Carries a trolley's switchgear in a steel box and leads off the heat of two controllers, about 100 W each. Datum: the centre of the box's front opening, 1396 x 252 mm, through which it goes in. Places as (across, up), mm.

- M5 fixings, as centre and pitch: controllers (±230, -23) 166x160; receiver (-430, -18) 90x150; converter (-570, -18) 80x150; fuses (-348, -38), (450, -38) 0x148 and (545, 7) 0x116; contactor (610, -58) 0x108; terminals (365, -43) 0x46; small units (612, 62), (612, 24) 64x0. Feet 4 thick, screws 12 long.
- Circuit board, M3: (0 and ±130, 71 and -19).
- Cable bar, M4: (±230 and ±630, 97).
- From behind, through the 3 mm back, M6x12: (±502, -108 and 62).
- The box's M10 hanging bolts pass at (±670, 12 and 97).
- 60 a year.

Heat and threads settle this plate. Aluminium 5052 conducts well and needs no paint, so the controllers sit on bare metal and the plate lies bare against the box's back.

It is 10 mm thick. An M5 screw of 12 mm passes a 4 mm foot and keeps 8 mm of thread. The M6 screws from behind keep 9 mm. In thin sheet every unit would need a nut behind it, where the box's wall leaves no room.

At 1390 x 246 mm it enters the opening with 3 mm of room on every side, so it goes in after the box is welded and painted.

The outline and the four 11 mm holes for the hanging bolts are laser-cut. The 44 tapped holes are drilled and threaded afterwards: thirty M5, four M6, four M4 and six M3. The hanging bolts clamp the plate as well, near its ends.

CAD program (CadQuery, mm):

```python
"""Mounting plate. It carries the switchgear and spreads the controllers' heat into the box's back.

Heights (y) count from the floor: the centre of the box's front opening lies at (0, 238).
"""

import cadquery as cq

SIDES = (-1, 1)  # left, right; low, high
PLATE = (1390, 246, 10)
PLATE_Z = 238
PLATE_SCREWS = [(x, z) for x in (-502, 502) for z in (130, 300)]
HANGER_X = 670
HANGER_BOLTS = (250, 335)
PLUS_Z = 150
MINUS_Z = 195
LINK_Z = 210
CONTROLLER_X = 230
CONTROLLER_Z = 215
MINUS_POSTS, FUSE_X, FUSE_PITCH, SWITCH_LINK = (345, 385), 545, 70, 65
STEER_FUSE_X = (-348, 450)
STEER_FUSE_Z = 200
CONTACTOR_X = FUSE_X + SWITCH_LINK
CONTACTOR_Z = (PLUS_Z + LINK_Z) / 2
CONTROL_FUSE_AT, PRECHARGE_AT, RECEIVER_AT, CONVERTER_AT = (612, 300), (612, 262), (-430, 220), (-570, 220)
UNITS = {  # places on the plate; pitch of the fixing holes, across and upright
    "Controller": ([(s * CONTROLLER_X, CONTROLLER_Z) for s in SIDES], (166, 160)),
    "Main fuse": ([(FUSE_X, LINK_Z + FUSE_PITCH / 2)], (0, 116)),
    "Steering fuse": ([(x, STEER_FUSE_Z) for x in STEER_FUSE_X], (0, 148)),
    "Contactor": ([(CONTACTOR_X, CONTACTOR_Z)], (0, 108)),
    "Terminal block": ([(sum(MINUS_POSTS) / 2, MINUS_Z)], (0, 46)),
    "Control fuse": ([CONTROL_FUSE_AT], (64, 0)),
    "Precharge resistor": ([PRECHARGE_AT], (64, 0)),
    "Receiver": ([RECEIVER_AT], (90, 150)),
    "Converter": ([CONVERTER_AT], (80, 150))}
BOARD_Z = 264
BOARD_SCREWS = [(x, y) for x in (-130, 0, 130) for y in (-45, 45)]
TIE_Z = 335
TIE_SCREWS = (-630, -230, 230, 630)


def grid_of(width, height):
    return sorted({(i * width / 2, j * height / 2) for i in SIDES for j in SIDES})


UNIT_SPOTS = [(x + dx, z + dz) for spots, pitch in UNITS.values() for x, z in spots for dx, dz in grid_of(*pitch)]
BOARD_SPOTS = [(x, BOARD_Z + y) for x, y in BOARD_SCREWS]
HANGER_SPOTS = [(s * HANGER_X, z) for s in SIDES for z in HANGER_BOLTS]
PLATE_TAPS = [(5, UNIT_SPOTS), (6, PLATE_SCREWS), (4, [(x, TIE_Z) for x in TIE_SCREWS]), (3, BOARD_SPOTS)]
width, height, thickness = PLATE
holes = [*PLATE_TAPS, (11, HANGER_SPOTS)]

profile = cq.Workplane("XY").moveTo(0, PLATE_Z).rect(width, height)
for d, spots in holes:
    profile = profile.pushPoints(spots).circle(d / 2)

result = profile.extrude(thickness / 2, both=True)
```
